Spatter and dross land on the rails of our plasma cutter and would lift its wheels. Please design the piece that clears the rail's head in front of them, one at each end of both trucks.

The rail's head is flat and 16 mm wide; take its top and centre line as datum. The truck's upright end plate has M5 threads 30 mm to each side, 15 mm up, and a 2 mm cover sheet lies on it. A notch for the rail, 28 mm wide, leaves the cover open up to 3 mm above the head; the plate behind it is open to the same height. Other screw heads begin 65 mm to each side, 17 mm up.

The truck moves at 10 m/min, and its drive can push with 1,200 N. The beam joins both trucks, so a stuck lump in front of one can take the push of both drives, 2,400 N. The edge will wear and must be reset on site. We need 480 a year.

A flat plate is enough: 80 mm wide, from 0.5 to 28 mm above the rail's head, so it also covers the notch. It stays well inside the neighbouring screw heads.

The bottom 2.5 mm has nothing behind it. If a lump takes the full 2,400 N over the head's 16 mm, the plate bends with 6 N m where its backing starts; at 3 mm thick that is 250 MPa. Hardened 420 stainless carries this, keeps its edge against dross and doesn't rust.

The screws sit in upright slots, 8 x 5.5 mm, which let the plate move about 1.5 mm up or down from the middle. That resets the 0.5 mm gap as the edge wears. Outline and slots are laser-cut before hardening, and no bend is needed.

The model, in build123d:

```python
"""Scraper."""

from build123d import *

SIDES = (-1, 1)
CLEAR = {3: 3.4, 4: 4.5, 5: 5.5, 6: 6.6, 8: 9, 10: 11, 12: 13.5}
SCRAPER_W, SCRAPER_H, SCRAPER_T, SCRAPER_GAP = 80, 28, 3, 0.5
SCRAPER_SCREWS = [(s * 30, 15) for s in SIDES]


def about(size, middle=0):
    return middle - size / 2, middle + size / 2


def outline(*corners):
    """A sketch through corners (x, y) or (x, y, radius)."""
    with BuildSketch() as sketch:
        Polygon(*[c[:2] for c in corners], align=None)
        for x, y, *radius in corners:
            if radius:
                fillet(sketch.vertices().sort_by_distance((x, y, 0))[0], radius[0])
    return sketch.sketch


def oblong(x, y, radius):
    return outline((x[0], y[0], radius), (x[1], y[0], radius), (x[1], y[1], radius), (x[0], y[1], radius))


def slab(sketch, plane, span, mode=Mode.ADD):
    extrude(plane.offset(min(span)) * sketch, abs(span[1] - span[0]), dir=plane.z_dir, mode=mode)


def slots(places, size, plane, span, angle=0):
    with BuildSketch() as sketch:
        with Locations(*places):
            SlotOverall(*size, rotation=angle)
    slab(sketch.sketch, plane, span, Mode.SUBTRACT)


with BuildPart() as part:
    slab(oblong(about(SCRAPER_W), (SCRAPER_GAP, SCRAPER_H), 1.5), Plane.XZ, (0, SCRAPER_T))
    slots(SCRAPER_SCREWS, (8, CLEAR[5]), Plane.XZ, (0, SCRAPER_T), 90)

result = part.part
```
